The anode is the lower, positive electrode of a semi-dry blotting cell. A wet stack lies on it. Datum: centre of its upper face, in mm, front toward −y.

- Stack: 240 × 160, on a flat face. 25 V, 2 A, in salt buffer with methanol.
- Support: a polycarbonate platform under it, front edge at y −87.5, with 3.8 mm through holes at (±114.5, ±81).
- Supply wire: comes from below with an M3 lug, into a notch in the platform's front edge, x 69 to 101 and 12.5 deep. The joint must stay out of the running drips.
- Well walls at y ±91.5; posts begin at x ±125.
- The opposite electrode comes within 0.8 of the face.
- 4 to 45 °C, so platform and anode grow apart by 0.2 at the holes.
- Cost matters: 2,000 a year.

As the positive plate in salt water, steel would dissolve. Titanium survives but passivates, so it needs platinum on its face. A 2 µm coat all over takes about 4 g; even 0.025 mm foil would take 21 g.

The blank is laser cut from 1 mm sheet, 241 mm long and 181 mm deep after bending. The front edge is bent down 16 mm on a 2 mm radius, two thicknesses. The terminal screw sits in this flange 8 mm below the face. Drips run down the outside and leave nearly 5 mm below the lug.

Holes of 4.4 mm with shallow 5.8 mm countersinks leave a 0.3 mm land in the thin sheet. The heads stand 0.25 mm proud, within the 0.8 mm gap. The price is that the countersinks reach 1.9 mm into the stack's long edges near the corners.

Bending, countersinking and deburring come before plating, so no bare titanium is left.

The model, in FreeCAD:

```python
"""Anode. Its flange goes down over the platform's front edge, and sheds drips below the terminal on its inner side."""

import math

import FreeCAD as App
import Part
from FreeCAD import Vector

PLATE_X, PLATE_Y, PLATE_T, PLATE_R = 120.5, 90.5, 1, 2
PLATE_SCREWS = [(x, y) for x in (-114.5, 114.5) for y in (-81, 81)]
SINK_D, PLATE_HOLE_D = 5.8, 4.4  # a shallow countersink leaves the thin plates a land, and the heads a wide seat
FLANGE_H = 16
FLANGE_R = 2
TERMINAL_X = 85
TERMINAL_DROP = 8

t, y = PLATE_T, PLATE_Y


def point(py, pz):
    return Vector(-PLATE_X, py, pz)


# both bend radii share one centre
outer_r = FLANGE_R + t
cy, cz = outer_r - y, -outer_r
k = math.sqrt(0.5)
outer_bend = Part.Arc(point(cy, 0), point(cy - k * outer_r, cz + k * outer_r), point(-y, cz))
inner_bend = Part.Arc(point(t - y, cz), point(cy - k * FLANGE_R, cz + k * FLANGE_R), point(cy, -t))

profile = Part.Wire([
    Part.LineSegment(point(y, 0), point(cy, 0)).toShape(),
    outer_bend.toShape(),
    Part.LineSegment(point(-y, cz), point(-y, -FLANGE_H)).toShape(),
    Part.LineSegment(point(-y, -FLANGE_H), point(t - y, -FLANGE_H)).toShape(),
    Part.LineSegment(point(t - y, -FLANGE_H), point(t - y, cz)).toShape(),
    inner_bend.toShape(),
    Part.LineSegment(point(cy, -t), point(y, -t)).toShape(),
    Part.LineSegment(point(y, -t), point(y, 0)).toShape(),
])
p = Part.Face(profile).extrude(Vector(2 * PLATE_X, 0, 0))

corners = [e for e in p.Edges
           if abs(e.CenterOfMass.y - y) < 0.001 and abs(abs(e.CenterOfMass.x) - PLATE_X) < 0.001]
p = p.makeFillet(PLATE_R, corners)

holes = [(Vector(sx, sy, 0), Vector(0, 0, -1)) for sx, sy in PLATE_SCREWS]
holes.append((Vector(TERMINAL_X, -y, -TERMINAL_DROP), Vector(0, 1, 0)))
for pos, direction in holes:
    p = p.cut(Part.makeCylinder(PLATE_HOLE_D / 2, 2 * t, pos, direction))
    p = p.cut(Part.makeCone(SINK_D / 2, 0, SINK_D / 2, pos, direction))  # 90 degrees

result = p
Part.show(result)
```
